A gauging robot measures workpieces bolted to a plate that the operator lifts out and changes by hand. 600 plates are needed a year.

Positions are from the plate's centre, heights from its underside.
- Fixtures use M6 holes on a 13 mm grid, 21 by 21, centred.
- Three 12 mm balls at (143, 0), (-143, 120) and (-143, -120) carry the plate. They are bonded into it, with their centres 0.48 mm above the underside. Each rests in a vee of two 5 mm dowels in the machine's base, which point to the plate's centre and lie 13 mm apart, with their axes 5 mm below the underside.
- Three coned guide pegs at (143, 143), (143, -143) and (-143, 0) are 12 mm across at the root and reach 9.3 mm up. The plate needs 0.5 mm of play round them.
- It lies in a recess 314 mm square.
- Workpieces weigh up to 25 kg.
- The plate weighs at most 4 kg.
- Oil, chips and daily handling must not wear it quickly.

The mass limit settles the material: this plate weighs 3.0 kg in aluminium 6061-T6 and would weigh nearly 9 kg in steel. It is milled and hard anodised against wear. Sharp outer edges and hole mouths could cut hands and would leave the anodising weak there, so the outer edges have a 0.5 mm chamfer, and the grid holes a countersink 6.6 mm across, on both faces.

The outline is 305 mm square, which leaves 4.5 mm all round in the recess. The outer grid holes end 133 mm from the centre, so the ball and guide seats fit in a border outside the grid, with about 3 mm of metal to the edge.

Thickness is 14 mm. The guide seats are 13 mm across and 10.5 mm deep, so 3.5 mm remains above them. The ball seats are 12.05 mm across and 6.5 mm deep, so each ball bottoms at its set height.

Taken as a beam over 286 mm, with a full row of holes removed, the plate sees 3 MPa under 245 N. Strength is no concern.

The part in CadQuery (millimetres):

```python
"""Fixture plate."""

import math
import cadquery as cq

PLATE, PLATE_ROUND, PLATE_T, PLATE_Z, GRID_PITCH, GRID_COUNT, GRID_THREAD = 305, 6, 14, 71, 13, 21, 6  # M6 holes for fixtures
EDGE_CHAMFER, GRID_SINK = 0.5, 6.6  # on both faces, for hands and for the anodising; the countersinks' width
SEATS = [(143, 0, 0), (-143, 120, 140), (-143, -120, 220)]  # x, y, direction of the vee
SEAT_BALL = 12
SEAT_DOWEL = (5, 16)
SEAT_GAP = 13
SEAT_Z = 66  # the dowels' axes; this and PLATE_Z are heights in the machine
PLATE_GUIDES = [(143, 143), (143, -143), (-143, 0)]
GUIDE_PEG = (12, 2, 9.5)
GUIDE_PLAY = 0.5
LEAD_IN = 0.4


def turned(outline):
    """A solid of revolution about Z from (radius, height) points."""
    return cq.Workplane("XZ").polyline(outline).close().revolve(360, (0, 0), (0, 1)).val()


def seat(d, depth):
    """The tool for a seat in the underside. Seats are flat-bottomed and have a lead-in."""
    r = d / 2
    return turned([(0, -0.01), (r + LEAD_IN, -0.01), (r + LEAD_IN, 0), (r, LEAD_IN), (r, depth), (0, depth)])


SEAT_BALL_Z = SEAT_Z + math.sqrt(((SEAT_BALL + SEAT_DOWEL[0]) / 2) ** 2 - (SEAT_GAP / 2) ** 2)
ball_seat = seat(SEAT_BALL + 0.05, SEAT_BALL_Z + SEAT_BALL / 2 - PLATE_Z)
guide_seat = seat(GUIDE_PEG[0] + 2 * GUIDE_PLAY, GUIDE_PEG[2] + 1)
ball_bores = cq.Workplane("XY").pushPoints([(x, y) for x, y, a in SEATS]).eachpoint(lambda loc: ball_seat.moved(loc))
guide_bores = cq.Workplane("XY").pushPoints(PLATE_GUIDES).eachpoint(lambda loc: guide_seat.moved(loc))

# A grid hole, countersunk at both ends
r, sink = GRID_THREAD / 2, GRID_SINK / 2
hole = turned([(0, -0.1), (sink + 0.1, -0.1), (r, sink - r), (r, PLATE_T - sink + r), (sink + 0.1, PLATE_T + 0.1), (0, PLATE_T + 0.1)])
grid = cq.Workplane("XY").rarray(GRID_PITCH, GRID_PITCH, GRID_COUNT, GRID_COUNT).eachpoint(lambda loc: hole.moved(loc))

result = (
    cq.Workplane("XY")
    .rect(PLATE, PLATE)
    .extrude(PLATE_T)
    .edges("|Z")
    .fillet(PLATE_ROUND)
    .faces("<Z or >Z")
    .edges()
    .chamfer(EDGE_CHAMFER)
    .cut(ball_bores)
    .cut(guide_bores)
    .cut(grid, clean=False)
)
```
